- Two of these carry a push plate that moves cartons off a roller bed, over its edge and on to the next bed. The drive runs below the rollers.
- Datum: the middle of the screws on the drive's sled at the start of its stroke, forward positive, and the floor.
- Foot: stands on a steel beam, 120 mm wide about the datum, top 538 mm high.
- Rollers: 50 mm at a pitch of 62.5 mm, tops at 750 mm. The piece comes up between two of them.
- Bed opening: from 63 mm behind the datum to 597 mm ahead, between side rails. Beyond it, fixed strips reach 741 mm high.
- Stroke: 610 mm.
- Push plate: underside 857 mm high, with M5 screws 50 mm before and behind the datum.
- Thrust: up to 1200 N for both pieces, about 810 mm high.
- 80 a year.

The stroke carries the sled's screws 13 mm past the front rail, so a straight upright under the push plate would hit it. I split the shape: a narrow stem stays inside the bed, and a head above the rollers reaches forward over rail and strips.

The stem runs from 18 to 58 mm behind the datum. At the start it is 5 mm from the rear rail, and at the end 5 mm from the front one. The head's underside is at 762 mm, 12 mm over the rollers and 21 mm over the strips.

The gap between rollers is 12.5 mm, so a 10 mm plate passes with 1.25 mm a side and still takes M5 threads in its top edge. With 600 N on each piece, 272 mm above the foot, the 10 × 40 mm stem sees 61 MPa.

It is laser-cut from S235, tapped, welded to the beam and powder-coated.

The model, in CadQuery:

```python
"""Pusher blade. X runs backward from the datum, against the stroke, and Z up from the floor."""

import cadquery as cq

PITCH = {3: 0.5, 4: 0.7, 5: 0.8, 6: 1, 8: 1.25, 10: 1.5, 12: 1.75, 16: 2, 20: 2.5, 24: 3}  # ISO 261, coarse


def tapped(body, points, m, depth):
    """Blind threads down from the top face, with the run-out of their tap drill."""
    top_face = body.faces(">Z").workplane(origin=(0, 0, 0))
    body = top_face.pushPoints(points).hole(m - PITCH[m], depth + 2 * PITCH[m])
    top_face = body.faces(">Z").workplane(origin=(0, 0, 0))
    return top_face.pushPoints(points).hole(m, depth)


ROLLER_TOP = 750
RAIL_T = 3
PUSHER_TOP = 860
BLADE_T = 10
AXIS_TOP = 526
PUSHER_BEAM_T = 12
BLADE_BOLTS = (-50, 50)
BLADE_STEM = (18, 58)

(front, back), foot, chin, top = BLADE_STEM, AXIS_TOP + PUSHER_BEAM_T, ROLLER_TOP + 12, PUSHER_TOP - RAIL_T
blade = (
    cq.Workplane("XZ")
    .polyline([(front, foot), (back, foot), (back, top), (-back, top), (-back, chin), (front, chin)])
    .close()
    .extrude(BLADE_T / 2, both=True)
)
blade = blade.edges("|Y").edges(cq.selectors.NearestToPointSelector((-back, 0, chin))).fillet(4)
blade = blade.edges("|Y").edges(cq.selectors.NearestToPointSelector((front, 0, chin))).fillet(8)
blade = tapped(blade, [(x, 0) for x in BLADE_BOLTS], 5, 10)

result = blade
```
